On a linear slide an end-stop bar can be moved along the body and clamped anywhere on two T-slots, one nut in each. Measured from the body's surface, the slot is 3.4 mm wide through a 1.5 mm lip, then 6.4 mm wide and 3.5 mm high, with its inner corners rounded to 0.4 mm. The bar's foot is 3.5 mm thick, and an M3 x 8 screw comes down through it.

The nut must slide freely, must not turn and has to stand about 2 kN of clamping without marking the aluminium lips. In a runaway with the bar away from the slide's end, each nut's share of the push is 1.45 kN along the slot. The slide works in dry, dusty rooms; make 6,000 a year.

The slot calls for a small rectangular block, so it is sawn from bright C45 flat bar, drilled, tapped and zinc-plated. No surface needs milling.

At 6 mm wide and 3 mm high it slides with 0.4 and 0.5 mm of play. At 10 mm long it cannot turn in a 6.4 mm slot. Sharp edges, though, would overlap the slot's corner radii by 0.2 mm on each side, and bite there before the nut's face meets the lips. The flat bar's four long edges are therefore ground to 0.4 mm bevels before it is sawn. The nut then bears on 2 x 0.9 x 10 = 18 mm² of lip, so 2 kN of clamping gives 111 MPa, which a hardened aluminium extrusion carries.

Screw and nut fit each other: 8 mm less the 3.5 mm foot and 1.5 mm lip leaves 3 mm, the nut's full height and six turns of thread.

Clamping alone does not meet the runaway load. At 2 kN and a friction of 0.2 on two faces, each clamp holds 0.8 kN against 1.45 kN. A longer nut would not change that, since friction does not depend on area. Away from the slide's end, the bar therefore needs a spacer as long as the gap between each foot and that end. The bar's designer is asked for it: 6 mm square steel bar, laid on the flat over the slot with 0.1 mm double-sided tape, so that it can't walk out. At 200 mm, the slide's whole stroke, it buckles only at π² x 210,000 x 108 / 200² = 5,600 N. The end stands 2 mm above the body's surface, so the spacer presses on 6 x 1.9 = 11.4 mm² of it with 127 MPa, which die-cast aluminium carries. The end then takes the push, and the nuts only hold the bar down. Until the spacers are fitted, the bar stays at the slide's end.

The model, in CadQuery:

```python
"""Adjuster nut."""

import cadquery as cq

NUT_L, NUT_W, NUT_T, NUT_BEVEL = 10, 6, 3, 0.4  # the bevels clear the slot's corner radii

result = (
    cq.Workplane("XY")
    .box(NUT_L, NUT_W, NUT_T)
    .edges("|X")
    .chamfer(NUT_BEVEL)
    .faces(">Z")
    .workplane()
    .hole(3)
)
```
